We need the body of a small oil damper that slows the hip of a leg prosthesis. Datum: the cylinder axis (z, up) where it crosses the rocking axis (y); x points to the rear.

- Two 6 mm pins carry it on the y axis, reaching in to 11.8 mm from the centre.
- A steel liner, 19.5 mm across, stands from z 0 to 46. Its 12 mm neck passes down through the floor and is turned by a pin from behind, at z -5.4. A ball spring plunger, 4 x 5 mm, is pressed in from the front at the same height and holds the setting. The liner has four rows of ports round z 13.2, each over a quarter turn, and the setting picks which row faces the front. Until the piston covers that row, the lower chamber empties freely through it into the galleries.
- A gland with an M22 x 1 thread and a 20 mm sealing land closes the top at z 59.
- Two needle throttles are set from the front, one for each direction.
- Oil returns through check valves, and a sponge cord 8 x 40 mm takes up the rod's volume.

Two straps leave 26.6 mm of width between them, and the bay is 36 mm wide at the pins. It leaves 13.5 mm behind the axis, 25.5 ahead and 10 below. A 4 mm cross pin and the cover's eye round it fill the front lower corner, ahead of x -13 and below z -0.3; the eye's upper rear edge is rounded to 3 mm. Pressure reaches 250 bar, and the rod pulls with 4.1 kN. 300 a year.

The block has to hold 250 bar and contain every oil way, in a bay hardly larger than itself. It is milled from 7075 and drilled from four sides. That needs no tooling, and it lets one piece replace a cylinder with pipes.

It is 26 mm wide, which leaves 3 mm beside the 20 mm gland bore: 25 MPa × 20 ÷ (2 × 3) = 83 MPa, far below the alloy's 500. Two 11 mm bosses widen it to 35.8 mm at the pins, where 4.1 kN on two lengths of 6.1 mm gives about 55 MPa.

The cylinder sits toward the rear. The front holds both throttles, one above the other, the galleries behind them, and the reservoir for the cord. Six drillings end in stepped seats for ball expander plugs. Cones lead in the O-rings of gland and liner. A bay milled into the underside from the rear exposes the liner's neck to the pin.

The model, in build123d:

```python
"""Hip damper block."""

import math
from collections import namedtuple
from build123d import *

X, Y, Z = Vector(1, 0, 0), Vector(0, 1, 0), Vector(0, 0, 1)
SIDES = (-1, 1)  # outer, inner
COARSE = {1.6: 0.35, 3: 0.5, 4: 0.7, 5: 0.8, 6: 1, 8: 1.25}
DRILL_POINT = 140
LEAD_IN = 0.3
CONE_ANGLE = 30
PIN_FIT = 0.02
EXPANDERS = {4: 4, 5: 5.5, 6: 6.5}  # diameter and length of the ball expander plugs that shut the oil drillings; each has half its diameter of wall round its ball
Bore = namedtuple("Bore", "kind d at along depth core_d core_depth pitch sink flat")


def drilled(d, at, along, depth, sink=0, flat=False):
    return Bore("drill", d, Vector(at), along, depth, d, depth, 0, sink, flat)


def reamed(d, at, along, depth, lead=LEAD_IN, flat=False):
    return Bore("ream", d, Vector(at), along, depth, round(d - 0.2, 1), depth + 0.6, 0, lead and d + 2 * lead, flat)


def tapped(d, at, along, depth, core=None, pitch=None, lead=0.2, flat=False):
    pitch = pitch or COARSE[d]
    return Bore("tap", d, Vector(at), along, depth, round(d - pitch + 0.01, 1), core or depth + 2 * pitch, pitch, lead and d + 2 * lead, flat)


def bored(d, at, along, depth, lead=LEAD_IN):
    """A seat with a square shoulder at its foot."""
    return Bore("bore", d, Vector(at), along, depth, round(d - 0.5, 1), depth, 0, lead and d + 2 * lead, True)


def coned(d, mouth_d, at, along):
    """The lead-in for an O-ring."""
    depth = (mouth_d - d) / 2 / math.tan(math.radians(CONE_ANGLE))
    return Bore("cone", d, Vector(at), along, depth, d, depth, 0, mouth_d, True)


def plugged(d, at, along):
    """The stepped seat of an expander plug."""
    return drilled(d, at, along, EXPANDERS[d] + 0.2, flat=True)


def spot(frame, *point):
    return (frame * Pos(*point)).position


def way(frame, direction):
    return spot(frame, direction) - frame.position


def seat(bore, sunk=0):
    """The frame in a bore's mouth, or so far down it, with z pointing out."""
    return Plane(bore.at + bore.along * sunk, z_dir=-bore.along).location


POCKET_HALF = 18
POCKET_R = 5.5
TRUNNION_D = 6
BLOCK_FRONT, BLOCK_HALF, BLOCK_BOTTOM, BLOCK_TOP, BLOCK_CHIN, BOSS_HALF, BOSS_D = -25, 13, -9, 59, -12, POCKET_HALF - 0.1, 11
BLOCK = [(BLOCK_CHIN, BLOCK_BOTTOM, 1), (BLOCK_HALF, BLOCK_BOTTOM, 5), (BLOCK_HALF, BLOCK_TOP, 0.5), (BLOCK_FRONT, BLOCK_TOP, 1), (BLOCK_FRONT, 0, 1), (BLOCK_CHIN, 0, 3.2)]
LINER_D = 19.5
LINER_LAND = 28
NECK_D = 12
CAPSTAN_Z, CAPSTAN_BAY_Z, CAPSTAN_BAY_HALF = -5.4, -3.8, 8
GALLERY_X, GALLERY_Y, THROTTLE_Z, REFILL_Z, FREE_SWING_Y, FREE_SWING_Z = (-13.5, -14.5), -7, (4.5, 33), (5, 46), -4.5, 13.2  # one throttle above the other
HIP_CHECK = (4, 5)
HIP_GLAND_D = 20
HIP_GLAND_PORT = tapped(22, (0, 0, BLOCK_TOP), -Z, 5.7, core=7.2, pitch=1, lead=0, flat=True)
CYLINDER = [HIP_GLAND_PORT, bored(HIP_GLAND_D, (0, 0, BLOCK_TOP), -Z, BLOCK_TOP - LINER_LAND, lead=0), bored(LINER_D, (0, 0, BLOCK_TOP), -Z, BLOCK_TOP, lead=0), reamed(NECK_D, (0, 0, 0), -Z, 1 - BLOCK_BOTTOM),
            coned(HIP_GLAND_D, HIP_GLAND_PORT.core_d, seat(HIP_GLAND_PORT, HIP_GLAND_PORT.core_depth).position, -Z), coned(LINER_D, HIP_GLAND_D, (0, 0, LINER_LAND), -Z)]
HIP_CHECK_PORTS = [plugged(5, (GALLERY_X[0], BLOCK_HALF, REFILL_Z[0]), -Y), plugged(5, (GALLERY_X[1], GALLERY_Y, BLOCK_TOP), -Z)]
HIP_CHECK_SEATS = [reamed(HIP_CHECK[0], port.at, port.along, depth, lead=0, flat=True) for port, depth in zip(HIP_CHECK_PORTS, (14, 19.8))]
GALLERIES = [drilled(3, HIP_CHECK_PORTS[0].at, -Y, BLOCK_HALF - GALLERY_Y), drilled(3.5, HIP_CHECK_PORTS[1].at, -Z, 53.3)]
REFILL_PORTS = [plugged(4, (BLOCK_FRONT, y, z), X) for y, z in zip((5.7, GALLERY_Y), REFILL_Z)]
FREE_SWING_PORT, RESERVOIR_LINK = plugged(6, (BLOCK_FRONT, FREE_SWING_Y, FREE_SWING_Z), X), plugged(4, (-15, -BLOCK_HALF, 22), Y)
RESERVOIR = tapped(10, (-17.8, 6, BLOCK_TOP), -Z, 7.5, core=47, pitch=1, lead=0)
THROTTLE_SEALS = [reamed(6, (BLOCK_FRONT, GALLERY_Y, z), X, 5.2, flat=True) for z in THROTTLE_Z]
THROTTLE_PORTS = [bore for b in THROTTLE_SEALS for bore in (tapped(4, seat(b, b.depth).position, X, 5.2, core=9.1, pitch=0.5, lead=0, flat=True), reamed(2, b.at, X, 20, lead=0))]
THROTTLE_STOPS = [tapped(4, b.at + beside, X, 7, core=8.1, lead=0) for b, beside in zip(THROTTLE_SEALS, ((0, 5.7, 1.5), (0, 4.2, -4.2)))]  # these screws' heads stop the needles two turns open
PLUNGER_D = 4
PLUNGER_SEAT = reamed(PLUNGER_D - PIN_FIT, (BLOCK_CHIN, 0, CAPSTAN_Z), X, 7, lead=0)
BLOCK_HOLES = [*CYLINDER, PLUNGER_SEAT, *HIP_CHECK_PORTS, *HIP_CHECK_SEATS, *GALLERIES, *REFILL_PORTS, *(drilled(2.5, b.at, X, 20) for b in REFILL_PORTS), FREE_SWING_PORT, drilled(5.3, FREE_SWING_PORT.at, X, 20),
               RESERVOIR, drilled(10.7, RESERVOIR.at, -Z, 2, sink=11.3, flat=True), RESERVOIR_LINK, drilled(3.3, RESERVOIR_LINK.at, Y, 19), *THROTTLE_SEALS, *THROTTLE_PORTS, *THROTTLE_STOPS,
               *(reamed(TRUNNION_D, (0, s * BOSS_HALF, 0), Y * -s, 6.4, flat=True) for s in SIDES)]


def outline(corners):
    """The face inside a polygon with a radius at each corner."""
    with BuildSketch(mode=Mode.PRIVATE) as sketch:
        Polygon(*[c[:2] for c in corners], align=None)
        for x, y, r in corners:
            if r:
                fillet(sketch.vertices().sort_by_distance((x, y, 0))[0], r)
    return sketch.face()


def slab(face, y0, y1=None, mode=Mode.ADD):
    """Extrudes a side view from y0 to y1, or to y0 on both sides."""
    y0, y1 = sorted((y0, -y0 if y1 is None else y1))
    extrude(Plane.XZ.offset(-y0) * face, y1 - y0, dir=Y, mode=mode)


def column(face, z0, z1, mode=Mode.ADD, at=Pos()):
    """Extrudes a plan view from z0 to z1."""
    extrude(at * Pos(0, 0, z0) * face, z1 - z0, dir=way(at, Z), mode=mode)


def oblong(x0, x1, y0, y1, r=0):
    return outline([(x0, y0, r), (x1, y0, r), (x1, y1, r), (x0, y1, r)])


def peg(d, at, along, length, mode=Mode.ADD):
    with Locations(Plane(at, z_dir=along)):
        Cylinder(d / 2, length, align=(Align.CENTER, Align.CENTER, Align.MIN), mode=mode)


def spin(points, at=Pos(), mode=Mode.ADD):
    """Revolves a closed run of (radius, z, radius of the arc that leads there)."""
    edges = []
    for a, b in zip(points[-1:] + points, points):
        start, end = Vector(a[0], 0, a[1]), Vector(b[0], 0, b[1])
        if len(b) > 2 and b[2]:
            bulge = b[2] - math.sqrt(b[2] ** 2 - (end - start).length ** 2 / 4)
            edges.append(Edge.make_three_point_arc(start, (start + end) / 2 + Y.cross(end - start).normalized() * bulge, end))
        elif (end - start).length > 1e-6:
            edges.append(Edge.make_line(start, end))
    revolve(at * Face(Wire(edges)), Axis(at.position, way(at, Z)), mode=mode)


def drill(bores):
    """Cuts each bore with its lead-in, its core hole and the drill's point."""
    for b in bores:
        point = 0 if b.flat else b.core_d / 2 / math.tan(math.radians(DRILL_POINT / 2))
        above = max(0.5, (b.sink - b.d) / 3)
        mouth = [(0, above), (b.sink / 2 + above, above), (b.d / 2, (b.d - b.sink) / 2)] if b.sink and b.kind != "cone" else [(0, 0), (max(b.d, b.sink) / 2, 0)]
        spin([*mouth, (b.d / 2, -b.depth), (b.core_d / 2, -b.depth), (b.core_d / 2, -b.core_depth), (0, -b.core_depth - point)], seat(b), Mode.SUBTRACT)


with BuildPart() as block:
    slab(outline(BLOCK), BLOCK_HALF)
    peg(BOSS_D, (0, -BOSS_HALF, 0), Y, 2 * BOSS_HALF)
    column(oblong(-2, 2 * BLOCK_HALF, -CAPSTAN_BAY_HALF, CAPSTAN_BAY_HALF, POCKET_R), BLOCK_BOTTOM, CAPSTAN_BAY_Z, Mode.SUBTRACT)
    drill(BLOCK_HOLES)

result = block.part
```
